Each end of a tail strut needs a fitting that joins the strut's tube to a ball-jointed rod end. The tube is 8 mm outside and 6 mm inside. The rod end has an M3 shank that reaches 22 mm from the ball's centre, with a 2.4 mm jam nut on it, and the fitting's face stands 14 mm from that centre. The tube's end must stop 4 mm behind this face. Push and pull reach 210 N, in vibration and rain. Strut length has to be adjustable before it is mounted. With four to an aircraft, the shop makes 600 a year.

This is a small bar-lathe part in 6061, the same metal family as the tube it is glued into.

A collar 8 mm across and 4 mm long stops the tube and lies flush with its outside. Behind it a 5.9 mm spigot runs 14 mm into the tube and leaves 0.1 mm on the diameter for adhesive. The bond covers π × 5.9 × 14 = 259 mm², so 210 N loads it with only 0.8 MPa.

The M3 thread starts in the collar and runs on inside the spigot, which keeps the fitting to 18 mm in all. It is 10.5 mm deep and the rod end enters 8 mm, so there is room to screw it further in. Half a turn changes the strut's length by 0.25 mm, and the jam nut then locks it.

The model, in CadQuery:

```python
"""Brace end."""

import cadquery as cq

PITCH = {2.5: 0.45, 3: 0.5, 4: 0.7, 5: 0.8, 6: 1.0, 8: 1.0, 10: 1.0}  # coarse threads, but fine ones for M8 and M10
LEAD_IN = 0.3
ROD_TAP = 10.5
BRACE_D = 8
BRACE_WALL = 1
GLUE_GAP = 0.1


def tapped(m, depth):
    """A blind thread, drilled three pitches deeper."""
    thread = cq.Workplane("XY").circle(m / 2).extrude(depth)
    drill = cq.Workplane("XY").circle((m - PITCH[m]) / 2).extrude(depth + 3 * PITCH[m])
    return thread.union(drill)


BRACE_COLLAR_L = 4

collar = cq.Workplane("XY").circle(BRACE_D / 2).extrude(BRACE_COLLAR_L).faces("<Z or >Z").edges().chamfer(LEAD_IN)
spigot = (
    cq.Workplane("XY")
    .workplane(offset=BRACE_COLLAR_L)
    .circle((BRACE_D - 2 * BRACE_WALL - GLUE_GAP) / 2)
    .extrude(14)
    .faces(">Z")
    .edges()
    .chamfer(LEAD_IN)
)

result = collar.union(spigot).cut(tapped(3, ROD_TAP))
```
